The underside of our servo needs closing. Take the seam with the case above as z = 0, z up, and x from mid-length toward the lead end. The case there is 40.3 x 19.6 outside and 38.4 x 17.7 inside, and a 17 mm motor comes down to z -0.5 at x -10.15. A circuit board 15.7 wide and 0.8 thick has its underside at z -1.3, with solder tails down to z -1.8. The case presses on the board's edges at x 13.6, y ±7.85, and something must bear against that from below. A soft lead grommet, neck 6.6 x 3.6, is centred at z 0.2 from x 17.9 to 20.2 and has to be squeezed from below to 6.2 x 3.2. Four 2 mm screws with 3.3 mm heads come up at 35.8 x 15 and pull everything together. Dry use, -20 to 60 C. There is room down to z -7, and we need 100,000 a year.

This is a shallow tray that the four screws pull against the case, so it must stay flat under their heads and press on two things at once. PA6-GF30 does that with a 1.0 mm floor, and a straight-pull injection mould makes the whole shape.

The tray is 3.2 mm deep, which leaves 0.4 mm under the solder tails. Solid corner blocks surround the 2.3 mm screw holes, so the clamping force goes straight up to the seam. Two ledges at x 13.6 rise to the board's underside, opposite the points where the case presses down. A block at the lead end has a notch that forms the lower jaw on the grommet.

Lips along the sides stand 0.8 mm above the seam and locate the tray in the case with 0.1 mm of gap. They stop either side of the motor, which would otherwise hit them at its widest point.

CAD program (FreeCAD, mm):

```python
"""Bottom cover. Heights count from the plane on which the screw heads stand, so the seam, z = 0 in the brief, is at Z_LOW_SEAM = 4.7."""

import FreeCAD as App
import Part
from FreeCAD import Vector
import math

CASE_L, CASE_W, CORNER_R, EDGE_R = 40.7, 20.0, 0.7, 0.25
Z_BASE = 1.5
Z_LOW_SEAM = 4.7
DRAFT = 0.6
TRAY_DRAFT = 3
TRAY_STEP = 0.35
SCREW_X, SCREW_Y = 35.8, 15.0
WALL, LEAD_IN, INNER_R, ROOM_R = 1.05, 0.3, 0.3, 0.6
OUT_X = 10.1
MESH_1_CENTRES = 9.0  # of each gear mesh only the centre distance counts here: it places the motor
MESH_4_CENTRES = 11.25
CENTRE_X = OUT_X - MESH_4_CENTRES
MOTOR_X = CENTRE_X - MESH_1_CENTRES
SLIP = 0.05
Z_FLOOR = 2.5
Z_DECK_UNDER = 20.2
LIP_T = 0.6
LIP_H = 0.8
LIP_GAP = 0.1
CORNER_BLOCK = 1.95
SCREW_HOLE_D = 2.3
CRADLE_X = 5.9
POT_RIB_PITCH = 7.0
LEDGE_L = 2.0
LEDGE_Y = 7.0
MOTOR_L = 16
BOARD_T = 0.8
WIRE_D = 1.4
NOTCH_W = 6.2
NOTCH_H = 3.2
NECK_L = 2.3
ROOM_L, ROOM_W = CASE_L - 2 * WALL, CASE_W - 2 * WALL
TRAY_L, TRAY_W = CASE_L - 2 * TRAY_STEP, CASE_W - 2 * TRAY_STEP
HOLD_L, HOLD_W = ROOM_L - 0.2, ROOM_W - 0.2
Z_BOARD = Z_DECK_UNDER - MOTOR_L - BOARD_T
Z_LEAD = Z_BOARD + BOARD_T + WIRE_D / 2
NECK_X = HOLD_L / 2 - SLIP + WALL - NECK_L
STAY_X = OUT_X + POT_RIB_PITCH / 2
SCREWS = [(x * SCREW_X / 2, y * SCREW_Y / 2) for x in (-1, 1) for y in (-1, 1)]


def contour(outline, z, inset=0):
    """A wire at height z through square corners (x, y, radius), listed counterclockwise, moved inward by the inset."""
    points = [Vector(x, y, z) for x, y, _ in outline]
    arcs = []
    for i, (_, _, radius) in enumerate(outline):
        a = (points[i] - points[i - 1]).normalize()
        b = (points[(i + 1) % len(points)] - points[i]).normalize()
        turn = a.cross(b).z  # 1 at an outer corner, -1 at an inner one
        r = radius - turn * inset
        corner = points[i] + (b - a) * (turn * inset)
        middle = corner + (b - a) * (r * (1 - math.sqrt(0.5)))
        arcs.append((corner - a * r, middle, corner + b * r))
    edges = []
    for i, (start, middle, end) in enumerate(arcs):
        edges.append(Part.Arc(start, middle, end).toShape())
        edges.append(Part.LineSegment(end, arcs[(i + 1) % len(arcs)][0]).toShape())
    return Part.Wire(edges)


def drafted(outline, z0, z1, angle=DRAFT, eased=0):
    """A prism that has the outline at z0 and narrows by the draft angle on its way to z1, where its edge may be rounded."""
    inset = abs(z1 - z0) * math.tan(math.radians(angle))
    prism = Part.makeLoft([contour(outline, z0), contour(outline, z1, inset)], True, True)
    if eased:
        prism = prism.makeFillet(eased, [e for e in prism.Edges if abs(e.CenterOfMass.z - z1) < 0.01])
    return prism


def rounded(length, width, radius, x=0, y=0):
    return [(x + sx * length / 2, y + sy * width / 2, radius) for sx, sy in ((-1, -1), (1, -1), (1, 1), (-1, 1))]


def room(length, width, block=CORNER_BLOCK, corner=ROOM_R):
    """The inside of a case piece, less a block round each of the four screws."""
    x, y = length / 2, width / 2
    bx, by = SCREW_X / 2 - block, SCREW_Y / 2 - block
    return [
        (x, -by, corner), (x, by, corner), (bx, by, block),
        (bx, y, corner), (-bx, y, corner), (-bx, by, block),
        (-x, by, corner), (-x, -by, corner), (-bx, -by, block),
        (-bx, -y, corner), (bx, -y, corner), (bx, -by, block),
    ]


def lips(width, z0, z1, side_spans):
    """Locating lips that stand just inside the walls of the next case piece."""
    y = (width - LIP_T) / 2 - LIP_GAP
    parts = []
    for x0, x1 in side_spans:
        for s in (-1, 1):
            lip = Part.makeBox(x1 - x0, LIP_T, z1 - z0, Vector(x0, s * y - LIP_T / 2, z0))
            top = [e for e in lip.Edges if e.CenterOfMass.z > z1 - 0.01]
            parts.append(lip.makeChamfer(LEAD_IN / 2, top))
    return parts


def grommet_notch(z):
    """The notch for the grommet's neck, from the lower seam to the height z."""
    return drafted(rounded(CASE_W / 2, NOTCH_W, 0.1, CASE_L / 2 + 2), Z_LOW_SEAM, z, 1)


tray = drafted(rounded(TRAY_L, TRAY_W, CORNER_R), Z_LOW_SEAM, Z_BASE, TRAY_DRAFT, EDGE_R)

# Hollow, lips, two ledges for the board, and the lower jaw on the grommet's neck
tray = tray.cut(drafted(room(HOLD_L - 2 * SLIP, HOLD_W - 2 * (LIP_GAP + SLIP)), Z_LOW_SEAM, Z_FLOOR, TRAY_DRAFT, INNER_R))
span = SCREW_X / 2 - CORNER_BLOCK - ROOM_R - LIP_GAP
added = lips(HOLD_W, Z_FLOOR, Z_LOW_SEAM + LIP_H, [(MOTOR_X + CRADLE_X, STAY_X - LEDGE_L / 2 - LEAD_IN), (-span, MOTOR_X - 3.2)])
for s in (-1, 1):
    added.append(drafted(rounded(LEDGE_L, LEDGE_L, 0.3, STAY_X, s * (LEDGE_Y + LEDGE_L / 2)), Z_FLOOR, Z_BOARD))
added.append(drafted(rounded(2 * NECK_L / 3, NOTCH_W + 2 * WALL, INNER_R, NECK_X + NECK_L / 3), Z_FLOOR, Z_LOW_SEAM))
tray = tray.multiFuse(added).removeSplitter()
tray = tray.cut(grommet_notch(Z_LEAD - NOTCH_H / 2))
for x, y in SCREWS:
    tray = tray.cut(Part.makeCylinder(SCREW_HOLE_D / 2, Z_LOW_SEAM - Z_BASE, Vector(x, y, Z_BASE)))

result = tray.removeSplitter()
Part.show(result)
```
